Each foot bar of a walking toy hangs on two pins like a pedal. The pin is pressed through a plastic crank and carries a plastic bearing, kept on by a pressed collar. Distances run outward from the crank's inner face.

- 0 to 6.5 mm: the crank's eye. Bore 2.1, then 1.98 for the last 2.5 mm. The flat round the bore at the inner face is 3.8 across.
- 6.7 to 11.5 mm: the bearing, bore 2.2, which turns freely.
- 11.7 to 14.7 mm: the collar, bore 1.92, pushed on by a pupil.
- The pin must stop at the right depth by itself.
- Load: 6.2 N across the bearing when a held foot stalls the crank at full lever.
- Walker no wider than 120 mm: the pin may reach 28 mm.
- 200,000 a year.

A headed pin answers the depth question: it is pushed in until the head meets the crank. The head is 3.6 mm across, just inside the 3.8 mm flat, 1 mm high and well rounded.

The kit of bores calls for a 2 mm shank. It turns freely in the bearing and grips in the collar; in the crank it holds by a straight knurl over the tight length, which is not drawn. Bending is mild: 6.2 N at the bearing's middle, 2.6 mm from the crank, gives 16 N mm, or about 21 MPa.

Soft cold-heading steel is therefore enough, and at 200,000 a year heading wastes no metal, where turning would cut the whole shank down from head size. The shank is 20 mm long and passes the collar by 5.3 mm. A 0.3 mm chamfer starts it in each bore and blunts the end that shows.

CAD program (CadQuery, mm):

```python
"""Crank pin. The head bears on z = 0; the shank points down."""

import cadquery as cq

ROD_D = 2
ROD_CHAMFER = 0.3
PIN_L, PIN_HEAD_D, PIN_HEAD_H, PIN_HEAD_EDGE = 20, 3.6, 1, 0.7

shank = cq.Workplane("XY").circle(ROD_D / 2).extrude(-PIN_L).faces("<Z").edges().chamfer(ROD_CHAMFER)
head = cq.Workplane("XY").circle(PIN_HEAD_D / 2).extrude(PIN_HEAD_H).faces(">Z").edges().fillet(PIN_HEAD_EDGE)

result = shank.union(head)
```
